On top of a plate handler's bearing tower, one part has to hold the bearings down and carry the turning drive. Sizes are in mm from the column's axis at the tower's top, x rearward.
- Tower: 96 across, four M5 threads on a 58 square. The upper bearing's outer ring, 68 across, lies flush; a pulley hub of 58 turns inside.
- A NEMA 17 gearmotor hangs below at (0, -94.25), turned 45°: pilot 22, M3 holes on a 31 square. It needs ±2 along y to tension the belt.
- The motor gives 1.1 N m, and the 5:1 belt 5.5 N m. An 8 mm stop pin at (76.6, 0), in a 12 mm sleeve, is struck 33.5 up by an 8 mm pin on the column, with 5.5 / 0.0766 = 72 N. Between its two ends the column turns 345°.
- An M5 x 0.5 sensor stands at (41.4, 34.7).
- M4 cover standoffs: (-32, 90), (-95, 0), (-36, -116).
- Room: radius 140; a power supply ends 19 below.
- 150 a year.

Everything here bolts to one level, so a flat plate does it: 9.53 mm 6061-T6 aluminium, laser-cut to outline with its two large openings. The screw slots and small holes are machined afterwards, since a laser-cut edge is no fit for a pressed pin.

The central hole is 62 mm. It laps the bearing's outer ring by 3 mm all round and leaves 2 mm beside the turning hub. The motor's pilot sits in a slot 23 mm wide, and its screws in four slots with 4 mm of travel, all along y, so the motor slides straight away from the column to tension the belt.

The stop pin is struck 24 mm above the plate, which makes 72 x 24 = 1,700 N mm at its root. The full plate thickness holds it, a press fit 1.2 diameters long. The sensor and the standoffs screw straight into the plate.

The outline has six sides with 12 mm corners, and reaches out to the motor, the stop and the standoffs.

The part in CadQuery (millimetres):

```python
"""Drive plate. Here z counts from the bench, so the tower's top, where the plate lies, is at 130."""

from math import cos, radians, sin
import cadquery as cq

SIDES = (-1, 1)


def polar(r, angle):
    return r * cos(radians(angle)), r * sin(radians(angle))


def grid(w, h, x=0, y=0):
    return [(x + i * w / 2, y + j * h / 2) for i in SIDES for j in SIDES]


PLATE_T = 9.53
CLEAR = {2: 2.4, 2.5: 2.9, 3: 3.4, 4: 4.5, 5: 5.5, 6: 6.6, 8: 9}
SENSOR_D = 5
PRESS = 0.02  # holes for m6 dowels are reamed so much under size
TOWER_Z = 130
BELT_CENTRES = 94.25
TURN = 345
STOP_D = 8
SLEEVE_D = 12
STOP_R = (STOP_D + SLEEVE_D) / 2 / sin(radians(180 - TURN / 2))
MOTOR_SLOT = 4
HOME_ANGLE, HOME_R = 40, 54  # a vane that turns with the column covers the sensor through one half of the turn, and its edge is home
TURN_SENSOR = polar(HOME_R, HOME_ANGLE)
DRIVE_SCREWS = grid(58, 58)
STANDOFFS = [(-32, 90), (-95, 0), (-36, -116)]
MOTORS = {8: (20, 16, 2, 15, 2.5), 11: (28, 23, 2.5, 22, 3.5), 17: (42, 31, 3, 22, 4.5)}  # NEMA: square, hole pitch, hole, pilot, hole depth


def motor_holes(nema):
    return grid(MOTORS[nema][1], MOTORS[nema][1])


def drive_plate_blank():
    """Retains the outer bearing rings; the motor slides in its slots to tension the belt."""
    pilot = MOTORS[17][3] + 1
    return (
        cq.Workplane("XY", origin=(0, 0, TOWER_Z))
        .polyline([(94, 0), (60, 60), (-36, 104), (-108, 0), (-46, -128), (46, -128)])
        .close()
        .extrude(PLATE_T)
        .edges("|Z")
        .fillet(12)
        .faces(">Z")
        .workplane(origin=(0, 0, 0))
        .pushPoints([(0, -BELT_CENTRES)])
        .slot2D(MOTOR_SLOT + pilot, pilot, 90)
        .cutThruAll()
        .pushPoints([(0, 0)])
        .hole(62)
    )


motor_slots = (
    cq.Workplane("XY", origin=(0, -BELT_CENTRES, TOWER_Z))
    .transformed(rotate=(0, 0, 45))
    .pushPoints(motor_holes(17))
    .slot2D(2 * MOTOR_SLOT, MOTOR_SLOT, 45)
    .extrude(PLATE_T)
)

plate = (
    drive_plate_blank()
    .cut(motor_slots)
    .faces(">Z")
    .workplane(origin=(0, 0, 0))
    .pushPoints(DRIVE_SCREWS)
    .hole(CLEAR[5])
    .pushPoints(STANDOFFS)
    .hole(4)
    .pushPoints([(STOP_R, 0)])
    .hole(STOP_D - PRESS)
    .pushPoints([TURN_SENSOR])
    .hole(SENSOR_D)
)

result = plate
```
